This part wipes dust and chips off a rail as a linear carriage moves along it, in both directions.

- Datum: x from the rail's middle, z from the carriage's underside.
- Rail: 20 mm head with its top at z 9.5, upright sides from z 5.6 to 7.4, 45° corners, 15.3 mm waist. Four grooves of 1.63 mm radius are centred at x ±10.13, z 9.23 and 3.77.
- Backing: a steel plate 0.5 mm thick, 41.6 x 21 mm with its lower edge at z 0.1, cut back 1.1 mm from the rail.
- An 8 mm plug head at z 16 and two 4 mm screw heads at x ±18.8, z 6.5 must bear on that steel.
- Seals under the carriage end against the back of this one, beside the waist.
- All seals of the carriage together may drag less than 10 N.
- Grease, −10 to 70 °C; 200,000 a year.

Chips collect in the grooves, so the lip follows the rail's full profile, grooves included. Its opening is drawn 0.15 mm inside the rail, enough to touch everywhere with little drag.

Nitrile rubber, 1.8 mm thick, is injected and vulcanised onto the steel plate. Two features let the lip bend:

- its back slopes from 0.6 mm off the rail to a 0.3 mm flat at the tip, and runs down to the feet, where the lower seals lie on it;
- a moat 1 mm wide and 0.9 mm deep in the face separates the lip, 1.2 mm wide there, from the rest.

Recesses cut right through the rubber, 9.8 mm wide for the plug and 4.8 mm for the screws. The heads thus clamp steel on steel, and no rubber creeps under them. The recesses run out to the edge, which leaves no thin bridges of rubber there. Below the plug, the moat runs into the recess, and only about 0.5 mm of rubber bonds the lip to the plate; its hold is to be tested.

CAD program (CadQuery, mm):

```python
"""End seal. Rubber facing of the seal plate, with a wiper lip that a moat lets bend.

Drawn lying down: y is the brief's z, and z here runs outward from the steel plate's inner face.
"""

from math import cos, radians, sin, tan
import cadquery as cq

RAIL_W = 20
RAIL_H = 15.5
GROUND_GAP = 6
RAIL_TOP = RAIL_H - GROUND_GAP
WAIST_W = 15.3
SHOULDER_H = 1.8
BALL, GROOVE_R, CONTACT = 3.175, 1.63, 45
ROW_X, ROW_MID, ROW_GAP = 10.1, 6.5, 5.4
SCREW_X = 18.8
CAP_H = 21.2
FOOT_R = 1.4
PORT_Z = 16
SEAL_W, SEAL_H, SEAL_T, SEAL_R, SEAL_EDGE = 41.6, 21, 2.3, 0.8, 0.3
PLATE_T, LIP_W, MOAT_W, MOAT_END, NOTCH_W, SCREW_RECESS = 0.5, 1.2, 1, 1.8, 9.8, 4.8
MOAT_DEPTH = 0.9
LIP_GRIP, LIP_LAND, LIP_ROOT = 0.15, 0.3, 0.6  # the rail bends each lip back by LIP_GRIP
SIDES = (1, -1)
CIRCUITS = [(side, level) for side in SIDES for level in SIDES]


def off_row(side, level, distance=0, angle=0):
    """Place in the cross-section, at a distance outward from the centre of a row of balls in the rail's grooves."""
    return (side * (ROW_X + distance * cos(radians(angle))),
            ROW_MID + level * (ROW_GAP / 2 + distance * sin(radians(angle))))


RAIL_GROOVES = [off_row(*circuit, GROOVE_R - BALL / 2, CONTACT) for circuit in CIRCUITS]


def both_sides(half):
    """A symmetric outline from the corners of its right half."""
    return [*half, *[(-x, y) for x, y in reversed(half)]]


def rail_corners(grow=0):
    """Corners of the rail's head and waist, grown all round with sharp corners."""
    x, waist, low, high = RAIL_W / 2, WAIST_W / 2, ROW_MID - SHOULDER_H / 2, ROW_MID + SHOULDER_H / 2
    shift = grow * tan(radians(22.5))  # the slopes are at 45 degrees
    return both_sides([
        (waist + grow, -GROUND_GAP - grow),
        (waist + grow, low - (x - waist) - shift),
        (x + grow, low - shift),
        (x + grow, high + shift),
        (x - (RAIL_TOP - high) + shift, RAIL_TOP + grow),
    ])


def rail_section(grow):
    """The rail's head and waist with its grooves, grown all round."""
    corners = rail_corners(grow)
    return (
        cq.Sketch()
        .polygon([*corners, corners[0]])
        .push(RAIL_GROOVES)
        .circle(GROOVE_R - grow, mode="s")
        .reset()
    )


def rail_block(grow):
    """The rail's outline without grooves, grown with round corners, as deep as the moat."""
    return (
        cq.Workplane("XY", origin=(0, 0, SEAL_T))
        .polyline(rail_corners())
        .close()
        .offset2D(grow, "arc")
        .extrude(-MOAT_DEPTH)
    )


lip = rail_section(-LIP_GRIP)

seal = (
    cq.Workplane("XY", origin=(0, CAP_H / 2, PLATE_T))
    .rect(SEAL_W, SEAL_H)
    .extrude(SEAL_T - PLATE_T)
    .edges("|Z and >Y")
    .fillet(SEAL_R)
    .edges("|Z and <Y")
    .fillet(FOOT_R)
    .faces(">Z")
    .edges()
    .chamfer(SEAL_EDGE)
)

# An opening for the rail leaves two round feet
feet = (
    cq.Workplane("XY", origin=(0, CAP_H / 2, 0))
    .rect(SEAL_W, SEAL_H)
    .extrude(SEAL_T)
    .cut(cq.Workplane("XY").placeSketch(lip).extrude(SEAL_T))
    .edges("|Z and <Y")
    .fillet(FOOT_R)
)
seal = seal.intersect(feet)

# The lip's back slopes, down to the feet
lip_back = (
    cq.Workplane("XY")
    .placeSketch(
        rail_section(LIP_ROOT).moved(cq.Location(cq.Vector(0, 0, PLATE_T))),
        lip.moved(cq.Location(cq.Vector(0, 0, SEAL_T - LIP_LAND))),
    )
    .loft(ruled=True)
)
seal = seal.cut(lip_back)

moat = (
    rail_block(LIP_W - LIP_GRIP + MOAT_W)
    .cut(rail_block(LIP_W - LIP_GRIP))
    .intersect(
        cq.Workplane("XY", origin=(0, MOAT_END, 0))
        .box(SEAL_W, SEAL_H, SEAL_T, centered=(True, False, False))
    )
)
seal = seal.cut(moat)

# Recesses that let the plug and the screws bear on the plate
plug_recess = (
    cq.Workplane("XY", origin=(0, PORT_Z + NOTCH_W / 2, 0))
    .slot2D(2 * NOTCH_W, NOTCH_W, 90)
    .extrude(SEAL_T)
)
screw_recesses = (
    cq.Workplane("XY", origin=(0, ROW_MID, 0))
    .pushPoints([(side * (SCREW_X + SCREW_RECESS / 2), 0) for side in SIDES])
    .slot2D(2 * SCREW_RECESS, SCREW_RECESS)
    .extrude(SEAL_T)
)
seal = seal.cut(plug_recess).cut(screw_recesses)

result = seal
```
